Job: close the cable channel in the left arm of a camera yoke, on a drone's gimbal, and carry two thin cables across to the roll axis. Datum in mm: x left from the lens axis, y aft of the pitch axis, z up from it.

The channel is open on the yoke's outer side at x 15.3, round a slanted corner from (15.3, 10) to (10.7, 15.3), and along its back at y 15.3, inward to x 4.2. It is about 11.5 high and narrows inward by 2° a side. On the pitch axis a metal cap with a 9.0 spigot goes on from outside.

The cables, a flex 0.15 thick and a ribbon 1.8 wide and 0.4 thick, leave the roll axis (x -2.1, z 0) at y 21.3. The fixed roll motor's arm ends at x 5.0. It is round about the roll axis, at radius 7.1, and a notch above that, up to z 5.5 at x 2.2 and z 8.0 at x 5.0, leaves room for what swings up with the yoke. On this side the yoke rolls 33° up and 34° down, and it yaws 25° either way; at full yaw anything behind y 23 or outside x 9.3 there comes close to the bay's wall. Cable forces are negligible. Quantity: 100,000 a year.

The cables must cross from a fixed arm to a rolling yoke without hanging loose, so the lid grows a bracket that reaches toward the roll axis for them. It is a light, visible piece: PC-ABS, moulded in gloss black and bonded in with 0.05 mm round its edge.

The lid wraps the side, the slanted corner and the back in one skin about 1.1 mm thick, flush with the yoke. A 9.1 mm hole on the pitch axis takes the cap's spigot.

The bracket stands from x 5.5 to 9.1, 0.5 mm clear of the motor's arm, and ends at y 22.7, inside the limit for full yaw. At full roll it swings up into the arm's notch with 0.4 mm to spare. It is 4 mm high, with a groove about 1.7 mm high and 2.6 mm deep inside; the ribbon, 1.8 mm wide, lies aslant in it. The groove is open toward the roll axis, so the cables are laid in from the side, and it leads straight into the yoke's channel.

The model, in build123d:

```python
"""Idler cover. Closes the yoke's left arm. Its bracket leads the cables back toward the roll axis."""

import math
from build123d import *

WALL = 1.0
CAST_WALL = 1.15
DRAFT = 1.0
CAST_DRAFT = 2.0
GLUE = 0.05  # bond line
ROLL_X = -2.1
YOKE_R = 6.9
YOKE_OUT = 15.3
YOKE_BACK = 15.3
YOKE_CORNER = (10.7, 10.0)  # where the slanted corner leaves the back and the side
BRACKET_X = (5.5, 9.1)
BRACKET_BACK = 22.7
CAP_SPIGOT = (9.0, 0.5)


def spot(along, u, v, w):
    """A point of an outline (u, v) that lies at w along "x", "y" or "z"."""
    return Vector({"x": (w, u, v), "y": (u, w, v), "z": (u, v, w)}[along])


def outline(corners, w, along="z", inset=0.0):
    """A closed outline through corners (u, v) or (u, v, radius), moved inward by inset. w is its level, or rows (v, level)."""
    points = [Vector(c[0], c[1]) for c in corners]
    ring = list(zip(points[-1:] + points[:-1], points, points[1:] + points[:1]))
    sense = math.copysign(1, sum(p.cross(q).Z for _, p, q in ring))
    runs = []
    for (before, p, after), corner in zip(ring, corners):
        a, b = (p - before).normalized(), (after - p).normalized()
        inward = Vector(-a.Y - b.Y, a.X + b.X) * (sense / (1 + a.dot(b)))
        p, turn = p + inward * inset, math.atan2(a.cross(b).Z, a.dot(b))
        r = max(corner[2] - inset * sense * math.copysign(1, turn), 0.1) if len(corner) > 2 else 0
        reach, bulge = r * abs(math.tan(turn / 2)), r * (1 / math.cos(turn / 2) - 1)
        runs.append([spot(along, q.X, q.Y, between(w, q.Y) if isinstance(w, list) else w) for q in ([p - a * reach, p + (b - a).normalized() * bulge, p + b * reach] if r else [p])])
    edges = []
    for run, following in zip(runs, runs[1:] + runs[:1]):
        if len(run) == 3:
            edges.append(Edge.make_three_point_arc(*run))
        if (following[0] - run[-1]).length > 1e-6:
            edges.append(Edge.make_line(run[-1], following[0]))
    return Wire(edges)


def slab(corners, start, end, draft=0.0, along="z", inset=0.0):
    """An outline extruded from start to end; it narrows by the draft on its way."""
    first = outline(corners, start, along, inset)
    if not draft:
        return Solid.extrude(Face(first), spot(along, 0, 0, end - start))
    return Solid.make_loft([first, outline(corners, end, along, inset + abs(end - start) * slope(draft))], ruled=True)


def peg(u, v, d, start, end, draft=0.0, along="z"):
    """A round boss or hole, d across at start; it narrows by the draft on its way."""
    length, on = abs(end - start), Plane(spot(along, u, v, start), z_dir=spot(along, 0, 0, end - start))
    return Solid.make_cone(d / 2, d / 2 - length * slope(draft), length, on) if draft else Solid.make_cylinder(d / 2, length, on)


def slope(degrees):
    return math.tan(math.radians(degrees))


def rect(u0, u1, v0, v1, r=0):
    return [(u, v, r) if r else (u, v) for u, v in ((u0, v0), (u1, v0), (u1, v1), (u0, v1))]


def whole(half):
    """An outline from its half on the positive side."""
    return [*half, *((-c[0], *c[1:]) for c in reversed(half) if c[0])]


def between(rows, x):
    """The second column of rows at x, on straight lines."""
    x = min(max(x, rows[0][0]), rows[-1][0])
    return next(a[1] + (b[1] - a[1]) * (x - a[0]) / (b[0] - a[0]) for a, b in zip(rows, rows[1:]) if x <= b[0])


def yoke_side(inset=0.0):
    """The yoke seen from the side: round in front, a little higher behind for draft."""
    rise = slope(DRAFT)
    return [(-YOKE_R + inset, inset - YOKE_R + YOKE_R * rise, YOKE_R - inset - 0.2), (20, inset - YOKE_R - 20 * rise),
            (20, YOKE_R - inset + 20 * rise), (-YOKE_R + inset, YOKE_R - inset - YOKE_R * rise, YOKE_R - inset - 0.2)]


def yoke_channel(side, inset=0.0):
    """The cable channel round one arm of the yoke, from its end to the roll hub."""
    hub = ROLL_X + side * (YOKE_R - 0.6)
    return slab(yoke_side(CAST_WALL + inset), side * (YOKE_OUT + 0.1), hub + side * inset, CAST_DRAFT, "x")


def yoke_cover(side, face):
    with BuildPart() as cover:
        add(yoke_channel(side, GLUE))
        x, y = YOKE_CORNER
        add(slab(whole([(face, -12), (face, y, 2), (x, YOKE_BACK - 0.02, 3), (0, YOKE_BACK + 0.15)]), -12, 12), mode=Mode.INTERSECT)
        add(slab(whole([(YOKE_OUT - 1.05, -12), (YOKE_OUT - 1.05, y - 0.45, 1), (x - 0.45, YOKE_BACK - 1.1, 2), (0, YOKE_BACK - 0.9)]), -12, 12), mode=Mode.SUBTRACT)
    return cover.part


x0, x1 = BRACKET_X
with BuildPart() as cover:
    add(yoke_cover(1, YOKE_OUT - 0.02))
    add(slab(rect(YOKE_BACK - 0.7, BRACKET_BACK, -2.0, 2.0), x0, x1, DRAFT, "x"))
    add(slab(rect(YOKE_BACK - 1.6, BRACKET_BACK - WALL, -0.9, 0.9), x0 - 2, x1 - WALL, DRAFT, "x"), mode=Mode.SUBTRACT)
    add(peg(0, 0, CAP_SPIGOT[0] + 2 * GLUE, 13, 17, 0, "x"), mode=Mode.SUBTRACT)

result = cover.part
```
